One bay of a safety fence has two 40 mm square posts at 1,730 mm centres, and three level rails between them hold a wire mesh below and a clear screen above. Both panels are 6 mm thick and must sit captive along their edges with room to expand, and the middle rail holds one on each side. The posts have a 9 mm cross hole on each rail's axis, reached from the outer side only; a rail should bear a 500 N push at mid-length, and 30 are needed a year.

A rail that holds panels wants a groove on its upper and lower faces, so I saw it from 40 x 40 mm slotted 6063-T6 profile. Its slots are 6.5 mm wide and 10 mm deep. A 6 mm panel drops in without clips and can still move as it warms. With a slot on every face, the same piece serves as bottom, middle and top rail.

The length is 1,730 − 40 = 1,690 mm, so both ends butt against the posts. The profile's 6.8 mm centre bore is the tapping size for M8, so each end is simply threaded 25 mm deep and takes a screw through the post from outside. No bracket is needed.

A 500 N push at the middle gives 500 x 1,690 / 4 = 211 N m. On a section modulus of about 5,700 mm³ that is 37 MPa, and the rail bends by some 6 mm. Sawing, tapping and paint finish it.

CAD program (FreeCAD, mm):

```python
"""Fence rail D."""

import FreeCAD as App
import Part
from FreeCAD import Vector

PROFILE = 40
SLOT = (6.5, 10)
BAYS = {"A": 2830, "B": 2590, "C": 1220, "D": 1730, "E": 1620}  # post to post
Z = Vector(0, 0, 1)


def corners(x, y):
    return [(sx * x, sy * y) for sx in (1, -1) for sy in (1, -1)]


POST_SCREW = 8
PROFILE_BORE = 6.8


def rail_taps(bay):
    ends = ((Vector(0, 0, 0), Z), (Vector(0, 0, BAYS[bay] - PROFILE), -Z))
    return [Part.makeCylinder(POST_SCREW / 2, 25, point, inward) for point, inward in ends]


def profile_section():
    """A 40 x 40 slotted aluminium profile"""
    half, width, floor = PROFILE / 2, SLOT[0] / 2, PROFILE / 2 - SLOT[1]
    side = [(half, -half), (half, -width), (floor, -width), (floor, width), (half, width)]
    points = []
    for _ in range(4):
        points += [Vector(x, y, 0) for x, y in side]
        side = [(-y, x) for x, y in side]
    wires = [Part.makePolygon(points + points[:1])]
    wires.append(Part.Wire(Part.makeCircle(PROFILE_BORE / 2)))
    for x, y in corners(11.5, 11.5):
        wires.append(Part.makePlane(11, 11, Vector(x - 5.5, y - 5.5, 0)).OuterWire)
    return Part.makeFace(wires, "Part::FaceMakerBullseye")


def profile_bar(length, cuts):
    return profile_section().extrude(Z * length).cut(cuts)


bay = "D"

result = profile_bar(BAYS[bay] - PROFILE, rail_taps(bay))
Part.show(result)
```
